The user of a citrus press pulls this arm down, and it drives two links that push the pressing cup. It turns on a 12 mm axle and, 50 mm from it, carries the links' 12 mm journals; all four joints use flanged bushes of 14 mm outside diameter and 12 mm length, flanges inward, on either side of a head 52.5 mm wide. As the arm is raised, the cup's 14 mm ram passes through the middle of it, up to 71 mm beyond the journals. At the bottom the line from axle to journals dips 79°, the arm rests on a rubber edge of 4.5 mm radius centred 113 mm in front of the axle and 194 mm below it, and the hand, 290 mm from the axle, must stay clear of the counter 371 mm below. A rubber grip with a 15.5 mm bore, 85 mm deep, has to stay on the end. The hand gives up to 300 N, each link pushes back with 3 kN, the arm may be dropped or knocked, and 30,000 are needed a year.

The arm has to straddle the head and let the ram through, so it starts as a fork, open to 96 mm beyond the journals, and closes into a single shank. Ductile iron, sand cast with a core between the arms, makes that in one piece and survives knocks. It is powder coated.

An arm in line with the journals would land on the rubber edge at a dip of 56°, 23° short of the bottom. The shank is therefore set 29° from that line, dips 50° at the stop and keeps the hand above the counter.

The shank is 17.5 mm round. Where it begins, 300 N acts 92 mm away: 27.7 Nm / 526 mm³ = 53 MPa, far below the iron's 320 MPa yield.

The four eyes are 27 mm across and faced to 11 mm wide, and each pair is reamed in line for the bushes. The end is a 17 mm tang, larger than the grip's bore, with two beads 0.8 mm proud that hold the rubber. A 31 mm collar stops the grip.

The part in FreeCAD (millimetres):

```python
"""Lever, its shank level along +X.

The origin lies midway between the links' journals; the axle is 43.7 mm behind it and 24.2 mm above.
"""

import FreeCAD as App
import Part
from FreeCAD import Vector
from math import acos, atan2, cos, degrees, radians, sin, sqrt, tan

DRAFT = 2  # degrees from the parting
STOCK = 1.5
CRANK = 50
CRANK_DIP = 70
SHANK_DIP = 41
KNEE = CRANK_DIP - SHANK_DIP
JOURNAL_D = 12
BUSH_T = 1
FORK_SEAT = JOURNAL_D + 2 * BUSH_T
FORK_IN, FORK_OUT = 27.5, 38.5  # the lever's eyes, from the middle plane
BARB = 0.8
EYE_D, EYE_PAD_D, ARM_IN, ARM_OUT, ARM_H, ARM_R, CRANK_W = 28, 26.5, 28, 37.5, 18, 3.5, 17
FORK_BEND, FORK_APEX, CROTCH_R, FORK_WAIST, THROAT = 20, 102, 8, (92, 18.5), (130, 8.5)
FORK_HUMP = (56, 12), (100, 5)
SHANK_D, SHANK_START = 17.5, 155
COLLAR_D, COLLAR_T, GRIP_START = 31, 7, 198
TANG_D, TANG_L, BEAD_R, BEADS = 17, 84, 2, (45, 65)
EYES = [(0, 0), (-CRANK * cos(radians(KNEE)), CRANK * sin(radians(KNEE)))]


def at_eyes(d, y, length):
    """Cylinders at both eyes, from y towards -y."""
    return [Part.makeCylinder(d / 2, length, Vector(x, y, z), Vector(0, -1, 0)) for x, z in EYES]


def tangent_arc(previous, end):
    """Arc to end that carries on smoothly from the previous edge."""
    start = previous.valueAt(previous.LastParameter)
    chord = end - start
    heading = previous.tangentAt(previous.LastParameter) + chord * (1 / chord.Length)
    middle = start + heading * (chord.Length / heading.Length**2)
    return Part.Arc(start, middle, end).toShape()


def fork_side():
    """The side outline on the parting plane, raised with draft both ways."""
    link, axle = [Vector(*eye) for eye in EYES]
    eye, arm, crank, fillet = EYE_D / 2, ARM_H / 2, CRANK_W / 2, 6
    reach = eye + fillet  # from an eye to the centres of its fillets

    # the arm's centreline: an arc about crest, then one about dip
    joint, throat = Vector(*FORK_HUMP[1]), Vector(THROAT[0], 0)
    hump = Part.Arc(link, Vector(*FORK_HUMP[0]), joint).toShape()
    crest, bend = hump.Curve.Center, hump.Curve.Radius
    dip = tangent_arc(hump, throat).Curve.Center

    # fillet centres above and below the arm
    above, below = [
        App.Rotation(
            Vector(0, 0, 1),
            degrees(acos((reach**2 + bend**2 - (bend + gap) ** 2) / (2 * reach * bend))),
        ).multVec(crest * (reach / bend))
        for gap in (arm + fillet, -arm - fillet)
    ]
    above_foot, below_foot = [crest + (c - crest).normalize() * bend for c in (above, below)]

    # fillet centres beside the crank lie at near and far, plus or minus side
    along = (axle - link).normalize()
    side = Vector(along.y, -along.x) * (crank + fillet)
    run = along * sqrt(reach**2 - (crank + fillet) ** 2)
    near, far = link + run, axle - run

    # anticlockwise: point on a centreline, point to face from there, half width, centre of the next arc
    outline = [
        (throat, dip, arm, dip),
        (joint, dip, arm, crest),
        (above_foot, above, arm, above),
        (link, above, eye, link),
        (link, near + side, eye, near + side),
        (near, near + side, crank, None),
        (far, far + side, crank, far + side),
        (axle, far + side, eye, axle),
        (axle, far - side, eye, far - side),
        (far, far - side, crank, None),
        (near, near - side, crank, near - side),
        (link, near - side, eye, link),
        (link, below, eye, below),
        (below_foot, below, arm, crest),
        (joint, crest, arm, dip),
        (throat, throat * 2 - dip, arm, None),
    ]

    inset = FORK_OUT * tan(radians(1))
    faces = []
    for height in (FORK_OUT, -FORK_OUT):
        rails = []
        for foot, toward, width, _ in outline:
            out = (toward - foot).normalize()
            rails.append((foot + out * width, foot + out * (width - inset) + Vector(0, 0, height)))
        sides = []
        for (low, high), (next_low, next_high), row in zip(rails, rails[1:] + rails[:1], outline):
            foot, centre = row[0], row[3]
            if centre is None:
                sides.append(Part.Face(Part.makePolygon([low, next_low, next_high, high, low])))
                continue
            a, b = low - centre, next_low - centre
            spin = -1 if (foot - low).dot(a) > 0 else 1  # hollow arcs run clockwise
            turn = degrees(spin * (atan2(b.y, b.x) - atan2(a.y, a.x))) % 360
            sides.append(Part.makeLine(low, high).revolve(centre, Vector(0, 0, spin), turn))
        rim = [e for face in sides for e in face.Edges if abs(e.CenterOfMass.z - height) < 1e-6]
        faces += sides + [Part.Face(Part.Wire(Part.sortEdges(rim)[0]))]
    solid = Part.makeSolid(Part.makeShell(faces))
    return solid.rotated(Vector(0, 0, 0), Vector(1, 0, 0), 90)


def plan_prism(half):
    """Upright prism on the half outline and its mirror image."""
    edges = half + [edge.mirror(Vector(0, 0, 0), Vector(0, 1, 0)) for edge in half]
    face = Part.Face(Part.Wire(Part.sortEdges(edges)[0]))
    return face.translated(Vector(0, 0, -CRANK)).extrude(Vector(0, 0, 2 * CRANK))


def fork_plan():
    outer = Part.makePolygon(
        [Vector(-2 * CRANK, 0), Vector(-2 * CRANK, ARM_OUT), Vector(FORK_BEND, ARM_OUT)]
    ).Edges
    outer.append(tangent_arc(outer[-1], Vector(*FORK_WAIST)))
    outer.append(tangent_arc(outer[-1], Vector(*THROAT)))
    outer.append(Part.makeLine(Vector(*THROAT), Vector(THROAT[0], 0)))

    gap = Part.makePolygon(
        [Vector(-2 * CRANK, 0), Vector(-2 * CRANK, ARM_IN), Vector(FORK_BEND, ARM_IN)]
    ).Edges
    gap.append(tangent_arc(gap[-1], Vector(FORK_APEX, 0)))
    gap = plan_prism(gap)
    gap = gap.makeFillet(CROTCH_R, [e for e in gap.Edges if e.CenterOfMass.x > FORK_APEX - 0.01])
    return plan_prism(outer).cut(gap)


def shank_tail():
    points = [
        Vector(SHANK_START, SHANK_D / 2),
        Vector(GRIP_START - COLLAR_T - 2, SHANK_D / 2),
        Vector(GRIP_START - COLLAR_T, COLLAR_D / 2),
        Vector(GRIP_START, COLLAR_D / 2),
        Vector(GRIP_START, TANG_D / 2),
        Vector(GRIP_START + TANG_L, TANG_D / 2),
        Vector(GRIP_START + TANG_L, 0),
    ]
    edges, start = [], points[0]
    for before, corner, after, radius in zip(points, points[1:], points[2:], (3, 3, 2.5, 1, 7)):
        back, ahead = (before - corner).normalize(), (after - corner).normalize()
        half = back.getAngle(ahead) / 2
        arc_start = corner + back * (radius / tan(half))
        arc_middle = corner + (back + ahead).normalize() * (radius / sin(half) - radius)
        arc_end = corner + ahead * (radius / tan(half))
        edges.append(Part.makeLine(start, arc_start))
        edges.append(Part.Arc(arc_start, arc_middle, arc_end).toShape())
        start = arc_end
    edges += Part.makePolygon([start, points[-1], Vector(SHANK_START, 0), points[0]]).Edges
    tail = Part.Face(Part.Wire(edges)).revolve(Vector(0, 0, 0), Vector(1, 0, 0), 360)
    beads = [  # beads that keep the grip on
        Part.makeTorus(TANG_D / 2 + BARB - BEAD_R, BEAD_R, Vector(GRIP_START + x, 0, 0), Vector(1, 0, 0))
        for x in BEADS
    ]
    return tail.fuse(beads)


def is_upright(face):
    u0, u1, v0, v1 = face.ParameterRange
    return abs(face.normalAt((u0 + u1) / 2, (v0 + v1) / 2).z) < 1e-3


def lever_casting():
    beyond = Part.makeBox(CRANK, 2 * CRANK, 2 * CRANK, Vector(THROAT[0] - 1, -CRANK, -CRANK))
    lever = fork_side().common(fork_plan()).cut(beyond)
    # the rims of the upright walls, without their upright edges and the throat's
    rims = [
        edge
        for face in lever.Faces
        if is_upright(face)
        for edge in face.Edges
        if edge.BoundBox.XLength > 0.1
    ]
    lever = lever.makeFillet(ARM_R, rims)

    shank = Part.Wire(Part.makeCircle(SHANK_D / 2))
    shank.Placement = App.Placement(Vector(SHANK_START, 0, 0), App.Rotation(Vector(1, 1, 1), 120))
    throat = max(lever.Faces, key=lambda face: face.CenterOfMass.x)
    neck = Part.makeLoft([throat.OuterWire, shank], True, True)

    boss_l = FORK_OUT - FORK_IN + 2 * STOCK
    bosses = [
        Part.makeCone(
            EYE_PAD_D / 2,
            EYE_PAD_D / 2 - boss_l * tan(radians(DRAFT)),
            boss_l,
            Vector(x, side * (FORK_IN - STOCK), z),
            Vector(0, side, 0),
        )
        for side in (-1, 1)
        for x, z in EYES
    ]
    return lever.fuse(neck).fuse(shank_tail()).fuse(bosses)


lever = lever_casting().cut(at_eyes(FORK_SEAT, CRANK, 2 * CRANK))
for y in (FORK_OUT + 2 * STOCK, FORK_IN, 2 * STOCK - FORK_IN, -FORK_OUT):  # both faces of each eye
    lever = lever.cut(at_eyes(EYE_D + 4, y, 2 * STOCK))

result = lever
Part.show(result)
```
